Customers bolt chucks, rotary tables or a second stage to this load face, 180 mm square, of a stage's carriage. From the face and its centre, it rests at z -10 on two walls whose inner sides are at y ±69.5, with M6 threads at x and y ±75; a fixed cover passes between the walls at z -16.5 and must stay clear by 1 mm. It carries 600 N in the middle and 210 N along the travel, or 22 kN for an instant if the servo fails, in clean-room air. Fixtures use M6 on a 25 mm grid, entering 10 mm, and 60 degree steps of M4 on a 92 mm circle and M5 on 137 and 174; a carrying lock, a fully threaded M6, passes down at x ±46, y 78. Yearly need: 300.

Threads 10 mm deep need more than the 10 mm above the walls, because the drill runs on 2.5 mm below a blind thread. So the plate is 15 mm thick between the walls and 10 mm over them. The thicker part doubles as a tongue, 138.9 mm wide, that registers between the walls with 0.05 mm at each side. It ends 1.5 mm above the cover.

600 N in the middle gives only about 4 MPa across the row of five holes there. Flatness matters more, so I mill it from 6061-T6 plate, underside and tongue first.

It has 37 blind M6 threads, most of them on the grid, and five M4 or M5 threads on each circle. Over the walls the threads go right through, which also lets the lock screw pass. The four fixing screws sink 6.5 mm, so the face stays free. At 22 kN the plate may slip by their 0.3 mm of play.

The part in CadQuery (millimetres):

```python
"""Top plate."""

from math import cos, radians, sin
import cadquery as cq

PITCH = {2: 0.4, 3: 0.5, 4: 0.7, 5: 0.8, 6: 1}
CLEAR = {2: 2.4, 3: 3.4, 4: 4.5, 6: 6.6}
COUNTERBORE = {4: (8, 4.5), 6: (11, 6.5)}
RUN_OUT = 2.5  # pitches of drilled hole under a blind thread


def corners(x, y):
    return [(i * x, j * y) for i in (-1, 1) for j in (-1, 1)]


def row(count, pitch):
    return [(i - (count - 1) / 2) * pitch for i in range(count)]


def bolt_arc(d, start):
    return [(d / 2 * cos(radians(start + 60 * i)), d / 2 * sin(radians(start + 60 * i))) for i in range(5)]


CARRIAGE = 180
TOP_T = 15
TOP_RIM = 10
TOP_EDGE = 1
WALL_Y = 69.5
TONGUE_Y = WALL_Y - 0.05  # the top plate registers between the saddle's walls
TOP_SCREWS = corners(75, 75)
M6_THROUGH = corners(46, 78)
M6_HOLES = ([(x, y) for x in row(5, 25) for y in row(5, 25) if (abs(x), abs(y)) != (25, 50)]  # optical table grid
            + corners(75, 25) + corners(75, 50) + corners(31.5, 31.5) + corners(37.5, 12.5))
M5_HOLES, M4_HOLES = bolt_arc(137, -127) + bolt_arc(174, -135), bolt_arc(92, -126.5)  # for rotation stages
M5_BLIND, M5_THROUGH = [p for p in M5_HOLES if abs(p[1]) < TONGUE_Y], [p for p in M5_HOLES if abs(p[1]) > TONGUE_Y]
LOAD_TAPS = [(6, 10, M6_HOLES), (5, 9, M5_BLIND), (4, 8, M4_HOLES)]


def tap_blind(body, points, size, depth):
    return body.pushPoints(points).cboreHole(size - PITCH[size], size, depth, depth + RUN_OUT * PITCH[size])


plate = (
    cq.Workplane("XY")
    .rect(CARRIAGE, CARRIAGE)
    .extrude(-TOP_RIM)
    .union(cq.Workplane("XY").rect(CARRIAGE, 2 * TONGUE_Y).extrude(-TOP_T))
    .faces(">Z")
    .edges()
    .chamfer(TOP_EDGE)
)
plate = plate.pushPoints(TOP_SCREWS).cboreHole(CLEAR[6], *COUNTERBORE[6], TOP_RIM)
for size, depth, holes in LOAD_TAPS:
    plate = tap_blind(plate, holes, size, depth)
plate = plate.pushPoints(M6_THROUGH).hole(6, TOP_RIM)
plate = plate.pushPoints(M5_THROUGH).hole(5, TOP_RIM)

result = plate
```
